- Last mechanical stop of a robot axis. If the control fails, it must give way before the aluminium castings do.
- Datum: the machined face of the boss that holds it.
- Boss: at least 35 mm across, with a 20 mm bore 38 mm deep.
- A polyurethane bush, 19.5 mm inside, 26 mm outside and 27 mm long, surrounds the exposed part and must not creep off.
- The edge of a cast lug strikes the bush 18 mm from the face, from either side.
- Free height in front of the face: 31 mm.
- Energy to absorb: 170 J. Force on the castings: no more than 35 kN.
- It is replaced after such a hit.
- 800 a year, in paint mist.

This pin is a fuse, so its yield force matters more than its strength. A 20 mm round bar of S355 bends fully at 20³/6 × 345 = 460 N m; at 18 mm that is 26 kN. As 345 MPa is the steel's minimum yield at this thickness, the 35 kN limit leaves room for stronger bar, up to about 470 MPa. Bending by 7 mm at that force takes up about 180 J. A hardened pin with a yield of 900 MPa would pass 67 kN into the casting, so this one stays soft.

It is turned from bar. The shank is ground 0.04 mm over 20 mm for a press fit in the 38 mm deep bore, and its end is tapered to start straight.

The bush slides on from the shank's end up to a head 23 mm across and 3 mm thick, which keeps it in place. Bush and head together stand 30 mm out, inside the 31 mm available. The surface is blackened.

The part in build123d (millimetres):

```python
"""Stop pin."""

import math
from build123d import *

LEAD = 0.5
NIP = 0.02
STOP_PIN_D = 20
STOP_SEAT_L = 38
STOP_SLEEVE_L = 27
STOP_HEAD_D = 23
STOP_HEAD_L = 3
XY = Plane.XY


def outline(*corners):
    """A sketch through corners (x, y), rounded where a radius follows."""
    points, runs = [Vector(*c[:2]) for c in corners], []
    for k, (corner, p) in enumerate(zip(corners, points)):
        if len(corner) == 2:
            runs.append([p])
            continue
        a, b = (points[k - 1] - p).normalized(), (points[(k + 1) % len(points)] - p).normalized()
        half = math.acos(a.dot(b)) / 2
        leg, rise = corner[2] / math.tan(half), corner[2] / math.sin(half) - corner[2]
        runs.append([p + a * leg, p + (a + b).normalized() * rise, p + b * leg])
    return joined(runs)


def joined(runs):
    """A sketch of arcs (three points) and corners (one), with straights between them."""
    edges = []
    for run, following in zip(runs, runs[1:] + runs[:1]):
        if len(run) == 3:
            edges.append(Edge.make_three_point_arc(*run))
        if (run[-1] - following[0]).length > 1e-6:
            edges.append(Edge.make_line(run[-1], following[0]))
    face = Face(Wire(edges))
    return face if face.normal_at().Z > 0 else joined([run[::-1] for run in runs[::-1]])


def turn(face, *profile, mode=Mode.ADD):
    """Revolves (radius, height, corner radius) about the face's normal."""
    revolve(face * (Plane.XZ * outline(*profile)), Axis(face.origin, face.z_dir), mode=mode)


def pin_profile(d, seat_l, head_d):
    top = STOP_SLEEVE_L + STOP_HEAD_L
    return [(0, -seat_l), (d / 2 - 1, -seat_l), (d / 2 + NIP, 1.5 - seat_l), (d / 2 + NIP, STOP_SLEEVE_L), (head_d / 2, STOP_SLEEVE_L),
            (head_d / 2, top - LEAD), (head_d / 2 - LEAD, top), (0, top)]


STOP_PIN = pin_profile(STOP_PIN_D, STOP_SEAT_L, STOP_HEAD_D)


def revolved(*profile):
    with BuildPart() as piece:
        turn(XY, *profile)
    return piece.part


result = revolved(*STOP_PIN)
```
